Six microplates (127.76 x 85.48 mm) ride on this sliding deck. Datum: left frame's face (x = 0), carriage's mid-line (y = 0, rearward positive), plates' seating plane (z = 0), in mm.
- Nest centres: x = 95, 263, 431; y = ±68.
- M4 locators, from each centre: (±50, ±47.5), (-68.65, ±30), (91, -47.5), (71.65, ±30).
- Left: two glides seat at x = 3, y = ±38, z = -4, each on M3 screws 12 apart in y.
- Right: an arm, 190 wide, lies under the deck from x = 533, its top at z = -4 as far as x = 552.5, where it steps up to z = 1; M3 screws at x = 541, y = ±29, ±49, ±69, ±89.
- A cover stands at x = 553.5. At both work positions a fixed acetal rest lies under the deck at x = 262, its top at z = -9.3, to catch it under load. Depth: 270 at most.
- 30 N on a plate at mid-span may lower it 1 mm, including 0.2 of glide play; supports are 600 apart.
- Spills must drain into the tray below, not run off the right end toward the drives.
- Ethanol wiping; 150 yearly.

The deck must stay stiff over 600 mm and let spills through. I mill it from 10 mm 6061 plate, 549.5 x 252 mm, and anodise it against ethanol.

Each nest has a window of 116 x 74 mm right through. The plate still rests on a border almost 6 mm wide, and liquid falls into the tray where a nest is empty. A seated plate covers its window, though, and liquid then only seeps under its skirt. The top is sunk by 1 mm inside a raised edge, which holds a spill back from the right end. With all six nests full the windows alone would leave no open drain, so a 12 mm hole goes right through beside each nest, 84 mm to the right of the nest's centre; these holes lie clear of the plates, the windows, the locators and the arm.

Beside the windows 104 mm of width remains in all, 9 mm thick: 104 x 9³ / 12 = 6,300 mm⁴. With 30 N at mid-span the deck bends 30 x 600³ / (48 x 69,000 x 6,300) = 0.3 mm. With the glides' play that makes 0.5 mm, against 1 mm allowed. At the work positions the rest, 0.3 mm under the deck, catches it sooner. Between them a deck that is pressed down could strike the rest's side, so it must not be moved under such a load.

At the right the underside is cut away by 5 mm for the arm, so the joint is no thicker than the deck. The locators' threads go right through, which avoids blind tapping in 54 places.

The model, in CadQuery:

```python
"""Lower deck.

The origin lies 307 mm to the right of the left frame's face, on the carriage's mid-line,
and 1 mm above the plates' seating plane, level with the top of the raised edge.
"""

import cadquery as cq

BOTH = (-1, 1)
PITCH = {3: 0.5, 4: 0.7, 5: 0.8, 6: 1}  # ISO metric coarse
CLEARANCE = {3: 3.4, 4: 4.5, 5: 5.5, 6: 6.6}
HALF_W = 307
NEST = (128.3, 86)  # between the locators
LOCATOR_D, BIG_LOCATOR_D = 9, 15
DECK_T, DECK_X, DECK_EDGE, RECESS = 10, (-304, 245.5), 1.5, 1
ROW_PITCH = 136
HALF, COLUMNS, ROWS = 126, (-212, -44, 124), (-ROW_PITCH / 2, ROW_PITCH / 2)
RIM, NOTCH, ARM_HALF = 224, 234, 95
SCREW_X, SCREW_YS = 234, (29, 49, 69, 89)
GLIDE_Y = 38
GLIDE_SCREW_D, GLIDE_SCREW_L, GLIDE_SEAT = 3, 10, 4.5
STUD_D = 4
DRAIN_D, DRAIN_X = 12, 84  # one to the right of each nest's centre


def block(xs, half_y, zs, r=0):
    """A box between limits, half_y to both sides, its upright edges rounded to r."""
    box = cq.Workplane("XY", origin=(sum(xs) / 2, 0, sum(zs) / 2)).box(
        xs[1] - xs[0], 2 * half_y, zs[1] - zs[0]
    )
    return box.edges("|Z").fillet(r) if r else box


def locators():
    """Places of the small and the large plate locators."""
    dx, dy = (NEST[0] + LOCATOR_D) / 2, (NEST[1] + LOCATOR_D) / 2
    nests = [(x, y) for x in COLUMNS for y in ROWS]
    small = [(x + i * 50, y + j * dy) for x, y in nests for i in BOTH for j in BOTH]
    small += [(x - dx, y + j * 30) for x, y in nests for j in BOTH]
    small += [(x + 91, y - dy) for x, y in nests]
    large = [(x + (NEST[0] + BIG_LOCATOR_D) / 2, y + j * 30) for x, y in nests for j in BOTH]
    return small + large


plate = (
    block(DECK_X, HALF, (-DECK_T, 0))
    .cut(block((NOTCH, HALF_W), 20, (-DECK_T, 0), 7))
    .edges("|Z and <X").fillet(9)
    .edges("|Z and >X").fillet(2)
    .faces(">Z").edges().fillet(DECK_EDGE)
)

plate = plate.cut(block((DECK_X[0] + 3, RIM), HALF - 3, (-RECESS, 0), 7))
pockets = (
    cq.Workplane("XY")
    .pushPoints([(x, y) for x in COLUMNS for y in ROWS])
    .rect(2 * 58, 2 * 37)
    .extrude(-DECK_T)
    .edges("|Z").fillet(12)
)
plate = plate.cut(pockets)
plate = plate.cut(block((SCREW_X - 8.2, HALF_W), ARM_HALF + 0.2, (-DECK_T, -DECK_T / 2), 7))

# Drains beside the plates, open even when all nests are full
drains = (
    cq.Workplane("XY")
    .pushPoints([(x + DRAIN_X, y) for x in COLUMNS for y in ROWS])
    .circle(DRAIN_D / 2)
    .extrude(-DECK_T)
)
plate = plate.cut(drains)

# Tapped holes for the locator studs
studs = cq.Workplane("XY").pushPoints(locators()).circle(STUD_D / 2).extrude(-DECK_T - 1)
plate = plate.cut(studs)

# Tapped holes for the glides: blind, with room under the tip
glide_points = [(s * GLIDE_Y + i * 6, 0) for s in BOTH for i in BOTH]
pitch = PITCH[GLIDE_SCREW_D]
depth = GLIDE_SCREW_L + 2 * pitch - GLIDE_SEAT
glide_face = cq.Workplane("YZ", origin=(DECK_X[0], 0, -DECK_T / 2)).pushPoints(glide_points)
plate = plate.cut(glide_face.circle(GLIDE_SCREW_D / 2).extrude(depth))
plate = plate.cut(glide_face.circle((GLIDE_SCREW_D - pitch) / 2).extrude(depth + 2 * pitch))

# Clearance holes for the deck screws
deck_screws = (
    cq.Workplane("XY")
    .pushPoints([(SCREW_X, s * y) for s in BOTH for y in SCREW_YS])
    .circle(CLEARANCE[3] / 2)
    .extrude(-DECK_T)
)
plate = plate.cut(deck_screws)

result = plate
```
